Two hinged blades of a toy drone's rotor are held between a hub and this cap. The customer removes the cap to change a blade.

Datum: rotor axis, and z = 0 on the hub plate's upper face; blade pins lie along x; mm.

- Hub plate: 19.8 x 6.6, with round ends.
- Blade pins: Ø2.5 at x = ±6.6, tips at z 2.9.
- Blade eyes: Ø6, 2.4 thick; they must stay free to turn when the cap is tight.
- Four posts, Ø1.3, at (±2.3, ±2.5), tops at z 2.6.
- Central boss: Ø3.3, top at z 1.9, with a pilot for a 1.4 x 4 screw; screw head Ø2.7 x 1.2.
- At 7,400 rpm each blade pulls its pin outward with about 8.4 N.
- 400,000 a year, handled by customers, and struck in crashes.

The screw must clamp the hub and never the blades. The cap's flat underside therefore lands on the four posts at z 2.6, which leaves the 2.4 mm eyes 0.2 mm of play. A central boss reaches down a further 0.7 mm to meet the hub's boss, so the plate does not bow under the screw.

Two recesses, Ø2.65 and 0.4 mm deep, take the pins' tips. They keep the cap from turning, but with 0.075 mm of play all round they do not share the blade's 8.4 N, which bends a pin by only about 0.01 mm. In flight each pin is held by the hub alone: 8.4 N at 1.3 mm is 11 N mm, or about 7 MPa at the root of a Ø2.5 pin, against some 40 MPa for the hub's ABS. The recesses catch only a pin that a crash bends further.

It is an ABS injection moulding with the hub's outline, 1.8 mm thick. Pockets 0.5 mm deep thin the top between a rim, a spine and three cross ribs, each 0.9 mm wide. They also make the piece stay in the mould's core on opening.

The screw sits in a 2.9 mm well with its seat at z 3.1. Its head ends just below the top face, where little can catch it.

The part in OpenSCAD (millimetres):

```openscad
/*
Hub cap. The rotor's axis is z, but heights are 50.7 more than in the brief: the hub plate's upper face is at z = 50.7.
*/

$fn = 96;
eps = 0.01;

RIB = 0.9;
DRAFT = 0.7;
// 1.4 thread-forming screw
CLEAR = 1.6;
WELL = 2.9;
WELL_BOSS = 4.7;
HUB_L = 19.8;
HUB_W = 6.6;
CAP_Z = [53.3, 55.1];
HUB_JOINT = 52.6;
HUB_SEAT = 53.8;
BLADE_PIN_X = 6.6;
BLADE_PIN_D = 2.5;
EDGE_R = 0.4;
POCKET_DEPTH = 0.5;

low = CAP_Z[0];
high = CAP_Z[1];

// A drafted boss or hole along z, d across at its tip, with the root above.
module peg(d, root, tip) {
    translate([0, 0, tip])
        cylinder(h = root - tip, r1 = d / 2, r2 = d / 2 + (root - tip) * tan(DRAFT));
}

module rod(d, low, high) {
    translate([0, 0, low])
        cylinder(h = high - low, d = d);
}

// A counterbored screw hole along z.
module screw_well(mouth, seat, through) {
    peg(WELL, mouth, seat);
    rod(CLEAR, through, seat + eps);
}

module slot(length, width) {
    hull()
        for (side = [-1, 1])
            translate([side * (length - width) / 2, 0])
                circle(d = width);
}

// The slot-shaped plate, its upper edge rounded.
module plate() {
    r = HUB_W / 2;
    hull()
        for (side = [-1, 1])
            translate([side * (HUB_L - HUB_W) / 2, 0, low])
                rotate_extrude()
                    polygon(concat(
                        [[0, 0], [r, 0]],
                        [for (i = [0:24])
                            let (a = i * 90 / 24)
                            [r - EDGE_R + EDGE_R * cos(a), high - low - EDGE_R + EDGE_R * sin(a)]],
                        [[0, high - low]]
                    ));
}

// pockets between the rim, the spine and the cross ribs
module pockets() {
    translate([0, 0, high - POCKET_DEPTH])
        linear_extrude(height = POCKET_DEPTH + eps)
            difference() {
                slot(HUB_L - 2 * RIB, HUB_W - 2 * RIB);
                square([HUB_L, RIB], center = true);
                for (i = [-1:1])
                    translate([i * (BLADE_PIN_X - 0.4), 0])
                        square([RIB, HUB_W], center = true);
                circle(r = WELL / 2 + 0.8);
            }
}

difference() {
    union() {
        difference() {
            plate();
            pockets();
        }
        peg(WELL_BOSS, low + 0.2, HUB_JOINT);
    }
    for (side = [-1, 1])
        translate([side * BLADE_PIN_X, 0, 0])
            rod(BLADE_PIN_D + 0.15, low - 1, low + 0.4);
    screw_well(high + 1, HUB_SEAT, HUB_JOINT - 1);
}
```
